At each rear corner of a 90 kg robot, crews want something to take hold of when they steady it or nudge its tail round. It isn't for carrying the robot, as there is no space for a whole hand.

A 5 mm ear stands upright at the hull's side, with one 9 mm hole. The hold starts at the ear's inner face and points toward the middle of the robot. From the hole's axis, the nearest screw heads on the deck's edge are 20 mm away. Cables pass about 70 mm inboard of the ear. From 37 mm inboard on, the rear end of a powered boom swings past; with the boom lowered, it comes to about 33 mm from the hole's axis. The stop button on the robot's rear cuts the boom's power, and the boom then stays where it is.

Reckon with a 200 N pull anywhere along it, gloved hands, rain and mud. The yearly number is 200.

Gloved fingers want a thick, smooth, round bar. The deck's screw heads limit the radius to under 20 mm, so I take 34 mm diameter, which leaves about 3 mm. A length of 58 mm stays 12 mm short of the cables. But its inner 21 mm lie beside the boom's rear end, which leaves only 33 − 17 = 16 mm when the boom comes down, and can crush a gloved finger. A thinner or shorter bar wouldn't surely keep fingers out, so the bar itself tells crews to press the stop button before they take hold. A label on the ear would be seen edge-on from behind. Instead, PRESS STOP FIRST is laser-marked along the bar in letters 4 mm high, which takes about 48 of the 54 mm between the chamfers. It stands there six times, 18 mm apart round the bar, with every other line upside down, so that one reads upright from any side and at either corner. The words only warn: if the stop button isn't pressed, the boom can still crush a finger.

One hole in the ear means one screw. A 200 N pull at the free end gives 200 × 58 = 11.6 Nm of prying. The tightened M8 screw clamps a 32 mm wide face against the ear and withstands this easily. The thread is 17.5 mm deep, for a screw that enters by 15.

I turn it from 6061 bar and anodise it black, on which the laser's pale letters show and leave the bar smooth; a solid stub is simpler than a tube with a threaded plug. The free end has a 3 mm chamfer where the hand meets it. The ear end has 1 mm, to keep the clamping face wide.

CAD program (FreeCAD, mm):

```python
"""Lifting grip."""

from math import radians, tan
import FreeCAD as App
import Part
from FreeCAD import Vector

PITCH = {8: 1.25}

GRIP_D, GRIP_L, EAR_T = 34, 58, 5
SCREW_M, SCREW_L = 8, 20


def threads(m, depth):
    """Blind tapped holes, drilled two pitches deeper."""
    core, floor = (m - PITCH[m]) / 2, depth + 2 * PITCH[m]
    tip = core * tan(radians(20))
    thread = Part.makeCylinder(m / 2, depth, Vector(0, 0, -depth))
    drill = Part.makeCylinder(core, floor - depth, Vector(0, 0, -floor))
    point = Part.makeCone(0, core, tip, Vector(0, 0, -floor - tip))
    return thread.multiFuse([drill, point]).removeSplitter()


# After black anodising, PRESS STOP FIRST is laser-marked along the bar, six times round, every other line upside down
grip = Part.makeCylinder(GRIP_D / 2, GRIP_L, Vector(0, 0, -GRIP_L))
grip = grip.makeChamfer(1, [e for e in grip.Edges if abs(e.CenterOfMass.z) < 0.01])
grip = grip.makeChamfer(3, [e for e in grip.Edges if abs(e.CenterOfMass.z + GRIP_L) < 0.01])
grip = grip.cut(threads(SCREW_M, SCREW_L - EAR_T + 2 * PITCH[SCREW_M]))

result = grip
Part.show(result)
```
